We need the lower half of a corkscrew's folding fulcrum. It stands on the bottle's rim for the second lift. Datum: its hinge, a 2.8 mm rivet.

The upper link's ears are 8.1 mm apart. Its web has a flat underside 3.6 mm outward of the hinge, starting 0.6 mm from the datum on the side away from the bottle. Your link must come to rest flat against that web when swung 7.5° inward, and be free to swing 40° outward.

A torsion spring sits on the rivet, within your link: coil 4.4 mm across and 3.7 mm long. One leg, 5.5 mm long, pushes your link inward from beneath, beyond the hinge. The other rises from the coil through your link and bears on the end of the upper link's web.

The rim bears 25.3 mm from the hinge with 400 N, 530 N at overload, and must not slip off sideways. Bore 18.5 mm, lip 27 to 30 mm across. The glass must not chip. The folded tool may be 15 mm thick; it gets wet. 300,000 a year.

The link needs width at the glass and a narrow end at the hinge, so it is a pressed channel that necks down from 12 mm to 7.8 mm. The ears then have 0.15 mm of play on each side. The sheet is 1.2 mm 420 stainless, hardened to 48 HRC, tumbled so that no burr meets the glass, and polished.

- A bridge joins the ears' ends, 3.6 to 7.6 mm beyond the hinge. Its top is tilted 7.5°, so it lands flat on the upper link's web and takes the knee's load over an area. The spring's leg pushes under it.
- A window between bridge and web makes room for the coil, and lets the spring's other leg through to the upper link.
- Two steps lie 25.3 mm from the hinge. They are 5.9 mm deep, just over the widest lip's 5.75 mm.
- A rounded nose runs on past the steps and lies outside the glass, so the link cannot slip inward off the rim.
- The 2.9 mm hole is pierced after forming.

CAD program (CadQuery, mm):

```python
"""Lower link."""

from math import copysign, hypot, radians, sin, tan
import cadquery as cq

KNEE = (-32, 5.4)
KNEE_RANGE = (-7.5, 40)
HOLE_D = 2.9
WASHER_GAP = 0.5  # on each side, between the tool's head and the upper link's ears
LEAST_BEND = 1.5  # inside radius of the folds and shoulders in soft 420 sheet, in thicknesses
HANDLE_T = 1.5
SLOT_W = 4.1
SHOULDER_ANGLE = 55
HEAD_W = SLOT_W + 2 * HANDLE_T
LINK_T = 1.2
LINK_BEND_R = LEAST_BEND * LINK_T
FORK_W = HEAD_W + 2 * WASHER_GAP
UPPER_TOP = 10.2
LOWER_W, EARS_W = 12, FORK_W - 0.3
SECOND_STEP, NOSE_X = -25.3, -34.1
LOWER_ROWS = [(-40, 3, LOWER_W, 3.6), (-28, 3.9, LOWER_W, 3.4), (-12, 4.2, LOWER_W, 3.1), (-3, 4.5, LOWER_W, 3)]
LOWER_SHOULDER = (-5.7, EARS_W, LINK_BEND_R)
LOWER_RIM = [(-39, 6, 0), (-39, 1.6, 0), (NOSE_X, 1.6, 0.6), (NOSE_X, -0.4, 0.8), (-30, -0.7, 15), (SECOND_STEP, -1.8, 0.6),
             (SECOND_STEP, -8, 0.6), (-13.2, -3, 45)]
LOWER_WEB_END, BRIDGE = -5, (3.6, 7.6)  # a bridge joins the ears' ends, and stops the knee flat against the upper link's web
LOWER_EAR = [(1.5, -3, 3), (BRIDGE[1], 0.2, 1), (BRIDGE[1], 3.2, 0), (0.3, 3.2, 3), (LOWER_WEB_END, 2.8, 0.6), (LOWER_WEB_END, 6, 0)]
WINDOW = [(x, EARS_W / 2 - LINK_T, 0.6) for x in (LOWER_WEB_END + 0.5, BRIDGE[0])]  # (x, y, radius): room for the knee spring
NOSE = [(NOSE_X, -LOWER_W, 0), (NOSE_X, -5.1, 0), (-38.4, 0, 4), (NOSE_X, 5.1, 0), (NOSE_X, LOWER_W, 0)]  # (x, y, radius)


def outline(plane, corners):
    """A closed wire on a workplane through corners (x, y, radius)."""
    path = plane
    for i, (x, y, radius) in enumerate(corners):
        corner = cq.Vector(x, y)
        back = (cq.Vector(*corners[i - 1][:2]) - corner).normalized()
        ahead = (cq.Vector(*corners[(i + 1) % len(corners)][:2]) - corner).normalized()
        half = back.getAngle(ahead) / 2
        start = corner + back * (radius / tan(half))
        path = path.lineTo(start.x, start.y) if i else path.moveTo(start.x, start.y)
        if radius:
            middle = corner + (back + ahead).normalized() * (radius / sin(half) - radius)
            path = path.threePointArc(middle, corner + ahead * (radius / tan(half)))
    return path.close()


def mirrored(side):
    return side + [(x, -y, radius) for x, y, radius in reversed(side)]


def rounded(width, low, high, radius):
    """The corners of a rounded rectangle."""
    return [(-width / 2, low, radius), (width / 2, low, radius), (width / 2, high, radius), (-width / 2, high, radius)]


def trough(rows, shoulder, thickness, mouth, wall):
    """The solid form of a pressed channel that opens toward z = mouth and narrows at a shoulder; with a wall, the room inside it."""
    mouth += copysign(wall, mouth)
    sections = []
    for before, (x, z, width, radius), after in zip(rows[:1] + rows, rows, rows[1:] + rows[-1:]):
        slope = (after[1] - before[1]) / (after[0] - before[0])
        floor = z + copysign(wall * hypot(1, slope), mouth)
        corners = rounded(width - 2 * wall, min(mouth, floor), max(mouth, floor), radius - wall)
        sections.append(outline(cq.Workplane("YZ", origin=(x, 0, 0)), corners).val())
    form = cq.Workplane(obj=cq.Solid.makeLoft(sections))
    start, end, (x, width, radius) = rows[0][0] - 1, rows[-1][0] + 1, shoulder
    wide, narrow = rows[-1][2] / 2 + 0.05 - wall, width / 2 - wall
    x -= wall * tan(radians(SHOULDER_ANGLE / 2))
    side = [(start, wide + 1, 0), (x, wide, radius + thickness - wall),
            (x + (wide - narrow) / tan(radians(SHOULDER_ANGLE)), narrow, radius + wall), (end, narrow, 0)]
    return form.intersect(outline(cq.Workplane("XY"), mirrored(side)).extrude(2 * abs(mouth), both=True))


def lower_form(wall=0):
    slope, top = -KNEE_RANGE[0], UPPER_TOP - LINK_T - KNEE[1] - wall
    ears = (
        outline(cq.Workplane("YZ"), rounded(EARS_W - 2 * wall, top - 22, top, LINK_BEND_R + LINK_T - wall))
        .extrude(12, both=True)
        .rotate((0, 0, 0), (0, 1, 0), slope)
    )
    ahead = cq.Workplane("XY").box(50, 50, 100, centered=(False, True, True)).translate((LOWER_WEB_END, 0, 0))
    above = (
        cq.Workplane("XY")
        .box(120, 50, 30, centered=(True, True, False))
        .translate((0, 0, top))
        .rotate((0, 0, 0), (0, 1, 0), slope)
    )
    return ears.intersect(ahead).union(trough(LOWER_ROWS, LOWER_SHOULDER, LINK_T, -20, wall)).cut(above)


profile = outline(cq.Workplane("XZ"), LOWER_RIM + LOWER_EAR).extrude(LOWER_W, both=True)
plan = outline(cq.Workplane("XY"), NOSE + [(10, LOWER_W, 0), (10, -LOWER_W, 0)]).extrude(LOWER_W, both=True)
window = outline(cq.Workplane("XY"), mirrored(WINDOW)).extrude(LOWER_W, both=True)
hole = cq.Workplane("XZ").circle(HOLE_D / 2).extrude(LOWER_W, both=True)

link = lower_form().cut(lower_form(LINK_T)).intersect(profile).intersect(plan.cut(window)).cut(hole)

result = link
```
